Three small gear motors in our robot each need a mount, and one design should do for all three: 600,000 a year.

Take the motor's shaft as the centre. The motor's face is 12 × 10 mm, with a round boss 4.0 mm across and 0.7 mm high, and two M1.6 threads 4.5 mm either side of centre on the long axis, 3.0 mm deep. We stock M1.6 × 4 screws.

The chassis offers two plastic pillars, 5 mm across at the top, 15 mm either side of centre on the same axis, each cored for a 2.2 mm thread-forming screw. Moving parts pass close by, so stay within 7 mm of that axis.

Two motors give up to 0.2 N m. The third drives a lead screw and pulls or pushes with up to 30 N along its shaft. Indoors, slightly damp.

The 30 N thrust sets the thickness. It enters at the motor's screws, 10.5 mm inside the pillars, so the plate bends with 15 × 10.5 = 158 N mm. The weakest section is at the centre hole, where 5.8 mm of width is left. In 1.2 mm sheet that gives 158 / (5.8 × 1.2² / 6) = 113 MPa, which mild steel takes.

The same 1.2 mm suits the screws: an M1.6 × 4 then enters 2.8 mm of the 3.0 mm thread. The motor's 0.7 mm boss stays within the plate.

A plain flat blank is enough, 38 × 10 mm with 2 mm corners, as wide as the motor. It has five holes in a row: 4.2 mm for the boss, two of 1.8 mm for the motor and two of 2.4 mm for the pillars. Turning 0.2 N m loads each pillar with under 7 N.

Stamped from galvanised strip it needs no further coating, and being symmetrical it can't be fitted the wrong way round.

The model, in CadQuery:

```python
"""Motor plate."""

import cadquery as cq

SMALL_CLEAR = 2.4
PLATE_T = 1.2
PLATE_SPAN = 15
GEAR_MOTOR_SCREW_R = 4.5


def make_motor_plate():
    return (
        cq.Workplane("XY")
        .rect(2 * PLATE_SPAN + 8, 10)
        .extrude(PLATE_T)
        .edges("|Z")
        .fillet(2)
        .faces(">Z")
        .workplane(origin=(0, 0, PLATE_T))
        .hole(4.2)
        .pushPoints([(GEAR_MOTOR_SCREW_R, 0), (-GEAR_MOTOR_SCREW_R, 0)])
        .hole(1.8)
        .faces(">Z")
        .workplane(origin=(0, 0, PLATE_T))
        .pushPoints([(PLATE_SPAN, 0), (-PLATE_SPAN, 0)])
        .hole(SMALL_CLEAR)
    )


result = make_motor_plate()
```
